Between a gripper's piston and its three levers, this greased rod pulls with up to 1,071 N and pushes with up to 1,162 N, at worst all on one lever. Heights run from its seat on the piston, where a 7.44 mm square pilot with 2 mm corners stands 2.5 mm high and an M5 screw reaches 8.7 mm up; over the 6.7 mm stroke a 12 mm bore, with a 0.3 mm chamfer at each end, covers the rod up to 13.0 mm at most, and a 16 mm bore follows directly above it. The levers' round tips, 3.9 mm across, work at 17.85 mm with their centres 5.3 to 6.0 mm from the axis, and the rod is fitted from above, seat end first, through an O-ring standing at 11.55 mm inside; 1,000 are needed a year, for indoor use.

The tips leave little room for a neck: 5.3 − 1.95 = 3.35 mm from the axis. I make it 6.5 mm across, 0.1 mm clear. With the whole pull on one lever it sees 1,071 × 6.0 / 27 = 238 MPa in bending plus 32 MPa in tension. That calls for hardened 420 stainless and 1.5 mm root radii, and it is still the rod's weak spot.

The rod is turned, hardened, then ground on both guide diameters, 11.94 and 15.94 mm, and in the groove. The groove is 4 mm wide, which gives the tips 0.1 mm of play. Towards the rim its flanks fall away to clear the levers' arms. The head starts at 13.25 mm, so it stays 0.25 mm above the end of the 12 mm bore.

The lower end tapers at 20° to 11.1 mm and slips through the O-ring without cutting it. A square socket and an M5 thread take the piston.

The part in FreeCAD (millimetres):

```python
"""Rod."""

import FreeCAD as App
import Part
from FreeCAD import Vector
from math import radians, sqrt, tan

STROKE = 6
LOST_MOTION = 0.3  # play at the levers' tips and eyes, which the piston takes up before a jaw follows
TRAVEL = STROKE + LOST_MOTION
ROD_D = 12
PIVOT_Z = 5.7
ROD_ARM, JAW_ARM = 8.5, 8  # the lever's two arms
PISTON_STROKE = TRAVEL * ROD_ARM / JAW_ARM
PLAY = 0.06  # running fits, before anodising
LEAD_IN = 0.3
RAMP = 20  # slope of every edge that a fitted seal passes
DRILL_POINT = 140
PITCH = {3: 0.5, 4: 0.7, 5: 0.8, 6: 1}
HEAD_GUIDE_D = 16
BOSS_H = 8.8
SQUARE_W, SQUARE_R, SQUARE_H = 7.5, 2, 2.5  # centres the rod and keeps it from turning with the screw
TIE_M = 5
JOURNAL_D, ROD_HEAD_D, ROD_END_D = ROD_D - PLAY, HEAD_GUIDE_D - PLAY, 11.1
TIP_SEAT = 4  # width of the rod's groove and of the jaws' sockets
GROOVE_D, GROOVE_ROOT_R = 6.5, 1.5
FLANK_D, FLANK_RELIEF = 13, 0.6  # outside the tips' track the flanks fall away from the lever's arm
FLANGE_H, COLLAR_H, ROOT_R = 2.6, 3, 0.5
GROOVE_Z = BOSS_H + PIVOT_Z + PISTON_STROKE / 2
FLANGE_Z, ROD_TOP = GROOVE_Z - TIP_SEAT / 2 - FLANGE_H, GROOVE_Z + TIP_SEAT / 2 + COLLAR_H
SQUARE_DEPTH, TIE_THREAD, TIE_DRILL = SQUARE_H + 0.3, 10, 12


def turned(*corners):
    """A solid of revolution about Z from its section's corners: (r, z), or (r, z, fillet) to round a square corner."""
    points = [Vector(c[0], 0, c[1]) for c in corners]
    edges, start = [], points[0]
    for before, corner, after, c in zip(points, points[1:], points[2:] + points[:1], corners[1:]):
        if len(c) == 3:
            u = (before - corner).normalize() * c[2]
            v = (after - corner).normalize() * c[2]
            middle = corner + (u + v) * (1 - sqrt(0.5))
            edges.append(Part.LineSegment(start, corner + u).toShape())
            edges.append(Part.Arc(corner + u, middle, corner + v).toShape())
            start = corner + v
        else:
            edges.append(Part.LineSegment(start, corner).toShape())
            start = corner
    edges.append(Part.LineSegment(start, points[0]).toShape())
    return Part.Face(Part.Wire(edges)).revolve(Vector(0, 0, 0), Vector(0, 0, 1), 360)


def tap_drill(thread):
    return thread - PITCH[thread]


def point_length(d, angle=DRILL_POINT):
    return d / 2 / tan(radians(angle / 2))


def hole_form(*steps):
    """A stepped hole up from z = 0: (diameter, depth) for each step, and a drill point."""
    outline, top = [(0, 0)], 0
    for d, depth in steps:
        outline += [(d / 2, top), (d / 2, depth)]
        top = depth
    return turned(*outline, (0, top + point_length(d)))


def socket_form(length, width, depth, corner_r):
    form = Part.makeBox(length, width, depth, Vector(-length / 2, -width / 2, 0))
    form = form.makeFillet(corner_r, [e for e in form.Edges if abs(e.CenterOfMass.z - depth / 2) < 1e-3])
    return form.makeFillet(ROOT_R, [e for e in form.Edges if e.CenterOfMass.z > depth - 1e-3])


def ramp_length(small_d, large_d):
    return (large_d - small_d) / 2 / tan(radians(RAMP))


def groove_outline():
    """The section of the groove for the levers' tips, about its middle."""
    half = [(GROOVE_D / 2, -TIP_SEAT / 2, GROOVE_ROOT_R), (FLANK_D / 2, -TIP_SEAT / 2),
            (ROD_HEAD_D / 2, -TIP_SEAT / 2 - FLANK_RELIEF)]
    return half[::-1] + [(r, -z, *fillet) for r, z, *fillet in half]


journal, head = JOURNAL_D / 2, ROD_HEAD_D / 2
rod = turned((0, 0), (ROD_END_D / 2, 0), (journal, ramp_length(ROD_END_D, JOURNAL_D)), (journal, FLANGE_Z, ROOT_R),
             (head - LEAD_IN, FLANGE_Z), (head, FLANGE_Z + LEAD_IN),
             *[(r, GROOVE_Z + z, *fillet) for r, z, *fillet in groove_outline()],
             (head, ROD_TOP - LEAD_IN), (head - LEAD_IN, ROD_TOP), (0, ROD_TOP))
# Square socket and thread for the piston
rod = rod.cut(socket_form(SQUARE_W, SQUARE_W, SQUARE_DEPTH, SQUARE_R))
rod = rod.cut(hole_form((TIE_M, TIE_THREAD), (tap_drill(TIE_M), TIE_DRILL)))

result = rod
Part.show(result)
```
